The main brush of a robot vacuum is belt driven, and this is the small pulley on its motor. Measure everything from the motor's mounting face, along the shaft, in mm.

The shaft is 2.3 across, ends at 12, and its last 3.2 are knurled to 2.33. The belt is GT2, 2 mm pitch, 4 wide, 120 long, centred at 10.2. The driven pulley has 36 teeth at a centre distance of 34.3, and keeps the belt from running off on the side away from the motor. The case's floor is at 2, with two screw heads up to 4.1 high, 8 from the axis. The cover is at 13.7.

The motor runs at 9,500 rpm. With the brush jammed, the pulley passes 0.033 N m. There is grease in the case. 100,000 a year.

Belt length and centre distance settle the tooth count: 2 x 34.3, half of both circumferences and 1.4 mm for the belt's slant make 120 mm with 14 teeth. The belt wraps 156 degrees, so six teeth share 33 / 4.46 = 7.4 N, little more than 1 N each. Moulded acetal bears that, runs quietly and doesn't mind grease.

The grooves are 4.6 mm long for the 4 mm belt. A GT2 tooth is 0.75 mm high and flares at its root, so in grooves 0.7 mm deep with sharp rims the belt would ride on its tooth tips, at least 0.05 mm too high. These are 0.76 mm deep, with a floor of 0.61 mm radius and rims of 0.15 mm radius, and take the whole tooth. The toolmaker checks them against the belt maker's groove for 14 teeth before the mould is cut. The driven pulley needs the same depth and rims, which are asked of its designer. One flange, 11 mm across and 1 mm thick, stands on the motor's side; the driven pulley guards the other, so the belt can be slipped on from the open end.

A hub 6 mm across lengthens the whole to 8 mm, from 4.5 to 12.5, and clears the case's floor. The bore is 2.25 mm right through, an interference of 0.08 mm on the knurl, which carries the torque. It leaves 2.3 mm of wall under the grooves, so the press doesn't split them.

CAD program (FreeCAD, mm):

```python
"""Motor pulley. The motor's mounting face lies at z = -84, and its shaft points to -z."""

import math
import FreeCAD as App
import Part
from FreeCAD import Vector

DRAFT = 0.6
TIGHT = 0.08  # interference on the knurled shaft
KNURL = 0.03  # by which the knurl swells a motor's shaft
SMALL_PULLEY = 14
BELT_PITCH = 2
GROOVE_R = 0.61  # of a groove's round floor
GROOVE_RIM = 0.15  # radius of its rims, for the flare at the root of the belt's teeth
DRIVE_RIM = -97.7
BELT_X = -94.2
BELT_W = 4


def sin(degrees):
    return math.sin(math.radians(degrees))


def cos(degrees):
    return math.cos(math.radians(degrees))


def polar(r, degrees, about=Vector(0, 0, 0)):
    return about + Vector(r * cos(degrees), r * sin(degrees), 0)


def trace(start, steps):
    """An outline from start: each pair of points draws an arc through the first to the second."""
    edges, here = [], start
    for through, end in steps:
        edges.append(Part.Arc(here, through, end).toShape())
        here = end
    return Part.Face(Part.Wire(edges))


def rod(d, a, b):
    return Part.makeCylinder(d / 2, b - a, Vector(0, 0, a))


def post(d, root, tip):
    """A drafted boss, d across at its tip."""
    height = tip - root
    return Part.makeCone(d / 2 + height * math.tan(math.radians(DRAFT)), d / 2, height, Vector(0, 0, root))


def pulley_r(teeth):
    return teeth * BELT_PITCH / (2 * math.pi) - 0.25


def pulley(teeth):
    """Grooves for a GT2 belt, 0.76 deep. The centres of their floors and rims lie on one circle."""
    r, steps = pulley_r(teeth), []
    centres = r - GROOVE_RIM
    half = 2 * math.degrees(math.asin((GROOVE_R + GROOVE_RIM) / (2 * centres)))
    for k in range(teeth):
        a = 360 * k / teeth
        rim = lambda way: polar(GROOVE_RIM, a + way * (0.75 * half - 45), polar(centres, a + way * half))
        flank = lambda way: polar(GROOVE_R, a + way * (90 + half / 2), polar(centres, a))
        steps += [(rim(-1), flank(-1)), (polar(centres - GROOVE_R, a), flank(1)), (rim(1), polar(r, a + half))]
        steps += [(polar(r, a + 180 / teeth), polar(r, a + 360 / teeth - half))]
    return trace(polar(r, -half), steps)


inner, outer = BELT_X + BELT_W / 2 + 0.3, BELT_X - BELT_W / 2 - 0.3
small = pulley(SMALL_PULLEY).extrude(Vector(0, 0, inner - outer)).translated(Vector(0, 0, outer))
small = small.multiFuse([rod(11, inner, inner + 1), post(6, inner, -88.5)]).removeSplitter()
small = small.cut(rod(2.3 + KNURL - TIGHT, DRIVE_RIM, -80)).removeSplitter()

result = small
Part.show(result)
```
